When a small dancing robot drifts into someone's leg, the first thing to touch should be a rolling ball. Design the housing for that ball; it is also the knot of the robot's bow tie. Two a year.

Datum: the bow tie's flat front face, z forward.
- Ball: 9 mm steel. It must show at least 1.5 mm in front, turn freely and never fall out.
- The bow tie has a pad in its middle, 9.2 mm across and 2 high, which may back the ball.
- Two 2.2 mm tapping screws come through the bow tie at x = ±6.8 and reach 4.5 mm beyond its face.
- Room: 24 mm across and 14 mm forward, ball included.
- Bumps come at up to 0.44 m/s with 0.75 kg behind them.
- Cloth slides over it, so no edges that catch.

The ball goes in from behind and is trapped by a mouth 8 mm wide, smaller than its 9 mm. The bow tie's pad closes the back. The pocket is 9.6 mm across, which leaves 0.3 mm round the ball, and its front narrows toward the mouth. With its centre 6.8 mm up, the ball stands 2.1 mm out of the 9.2 mm tall housing, and still 1.8 mm when pushed back onto the pad. A bump therefore goes through ball and pad into the bow tie, and doesn't load the lip.

Outside, the housing curves from 20 mm at its base to a 10 mm nose in one arc, so cloth slides off. The screws' pilots are 1.8 mm across and 5.1 deep, with about 1 mm of wall on each side.

I have it printed in nylon powder: PA12 is tough, the ball slides on it without grease, and the narrowing pocket needs no support.

CAD program (CadQuery, mm):

```python
"""Knot. The housing of the rim ball, which goes in from behind."""

import math

import cadquery as cq

FREE = 0.3
SMALL_PILOT = 1.8
KNOT_D, KNOT_H, KNOT_NOSE_D, KNOT_SCREW_Y = 20, 9.2, 10, 6.8
RIM_BALL, RIM_BALL_Z, KNOT_MOUTH = 9, 6.8, 8
KNOT_POCKET_R, KNOT_PILOT_L = RIM_BALL / 2 + FREE, 5.1

pocket = KNOT_POCKET_R

# The outer arc rises upright from the rim of the base to the nose
step = (KNOT_D - KNOT_NOSE_D) / 2
arc_r = (step**2 + KNOT_H**2) / (2 * step)
half_angle = math.asin(KNOT_H / arc_r) / 2
arc_middle = (
    KNOT_D / 2 - arc_r + arc_r * math.cos(half_angle),
    arc_r * math.sin(half_angle),
)

knot = (
    cq.Workplane("XZ")
    .moveTo(KNOT_NOSE_D / 2, KNOT_H)
    .lineTo(KNOT_MOUTH / 2, KNOT_H)
    .lineTo(pocket, RIM_BALL_Z + 1.2)
    .lineTo(pocket, 0.3)
    .lineTo(pocket + 0.3, 0)
    .lineTo(KNOT_D / 2, 0)
    .threePointArc(arc_middle, (KNOT_NOSE_D / 2, KNOT_H))
    .close()
    .revolve(360, (0, 0), (0, 1))
)

pilots = (
    cq.Workplane("XY")
    .rarray(2 * KNOT_SCREW_Y, 1, 2, 1)
    .circle(SMALL_PILOT / 2)
    .extrude(KNOT_PILOT_L)
)

result = knot.cut(pilots)
```
